This piece holds the two plates of a toy dozer's blade at their angle. A 15 mm square block carries it by one headed stud (head 4 mm, neck 2.9 mm, 3 mm high); take the middle of that seat as datum. Each plate is 15 mm high and 90 mm wide, with a row of such studs on its back at 15 mm pitch, the nearest two 7.5 mm either side of the middle. The upper plate's back is parallel to the seat, 12.5 mm in front of it, with its middle 5 mm above the datum. The lower plate folds forward by 50 degrees about a line 4 mm below the datum in the same plane, and its middle lies 8.5 mm down from that line. The blade pushes with about 2 N, indoors, and children take it apart often. 30,000 are needed a year.

Three faces have to take studs, and all three can do so with grooves that run across the vehicle. That makes the piece one constant profile, 30 mm wide, so two studs of each plate sit in it. The plates slide on from the side, and a push on the blade presses them against their seats.

It is injection moulded in PA6, which stands repeated sliding and grips the studs without cracking. The grooves are 3.92 mm round for the 4 mm heads, and flattened at 3.1 mm depth to leave room behind them.

A solid wedge of this depth would sink, so a hollow runs right through it, stepped round the seat's groove and the upper one. Most walls are about 1.5 mm. Left solid, the foot behind the lower plate would be 4.5 mm thick between the hollow and its groove: three times the walls, so it would sink or hold voids. The hollow therefore runs on into the foot as a tongue 1.5 mm wide and 5 mm long, in the middle of its thickness. That leaves about 1.5 mm on both sides of the tongue, and as much between its tip and the groove. Grooves and hollow all lie along the pull. The mould parts at half the width, and outside and hollow have 0.5 degrees of draft from there.

The part in CadQuery (millimetres):

```python
"""Blade carrier. The origin is the middle of its seat; x points up, z forward and y across the vehicle."""

import math
import cadquery as cq

GRID = 15
HALF = GRID / 2
AXLE = 4  # axles, rods and stud heads
TIGHT = 3.92  # grooves, and bores that grip; like the stud, it needs tools tuned to 0.03
MOUTH = 3
GROOVE_AT = 2
FLAT_DEEP = 3.1
DRAFT = 0.5
BLADE_FOLD = 50
CARRIER_WIDE, CARRIER_DEEP, CARRIER_KNEE, UPPER_PLATE_AT, LOWER_PLATE_AT = 30, 12.5, -4, 9, 8.5


def drafted(corners, wide, draft):
    """A closed figure through its corners in x and z, drawn out both ways along y with sharp, drafted sides."""
    middle = cq.Wire.makePolygon([cq.Vector(x, 0, z) for x, z in corners], close=True)
    inset = wide / 2 * math.tan(math.radians(draft))
    end = middle.offset2D(-inset, "intersection")[0].translate(cq.Vector(0, wide / 2, 0))
    half = cq.Workplane(obj=cq.Solid.makeLoft([middle, end], True))
    return half.mirror("XZ", union=True)


def groove(length, deep):
    """The room of the kit's groove, along y, under z = 0."""
    return (
        cq.Workplane("XZ")
        .pushPoints([(0, -GROOVE_AT)])
        .circle(TIGHT / 2)
        .extrude(length / 2, both=True)
        .union(cq.Workplane("XY").box(MOUTH, length, 2 * GROOVE_AT))
        .cut(cq.Workplane("XY").box(GRID, length + 2, GRID).translate((0, 0, -deep - GRID / 2)))
    )


SEAT = cq.Location((0, 0, 0), (0, 1, 0), 180)
UPPER_PLATE = cq.Location((CARRIER_KNEE + UPPER_PLATE_AT, 0, CARRIER_DEEP))
LOWER_PLATE = cq.Location((CARRIER_KNEE, 0, CARRIER_DEEP), (0, 1, 0), BLADE_FOLD) * cq.Location((-LOWER_PLATE_AT, 0, 0))

toe, heel = ((LOWER_PLATE * cq.Location((-AXLE, 0, z))).toTuple()[0] for z in (0, -4.4))
carrier = drafted(
    [(-HALF, 0), (HALF, 0), (HALF + 1.5, CARRIER_DEEP), (CARRIER_KNEE, CARRIER_DEEP),
     (toe[0], toe[2]), (heel[0], heel[2]), (-HALF, 9.6)],
    CARRIER_WIDE,
    DRAFT,
)
carrier = carrier.cut(
    drafted(
        [(-5.9, 1.6), (-3.4, 1.6), (-3.4, 4.7), (3.4, 4.7), (3.4, 1.6), (6, 1.6), (6.7, 7.9), (1.6, 7.9), (1.6, 10.9),
         (-4.6, 10.9), (-8.4, 15.4), (-9.5, 14.4), (-5.9, 10.1)],  # these four make the tongue in the foot
        CARRIER_WIDE + 1,
        -DRAFT,
    )
)
room = groove(CARRIER_WIDE + 2, FLAT_DEEP).val()
for place in (SEAT, UPPER_PLATE, LOWER_PLATE):
    carrier = carrier.cut(cq.Workplane(obj=room.moved(place)))

result = carrier
```
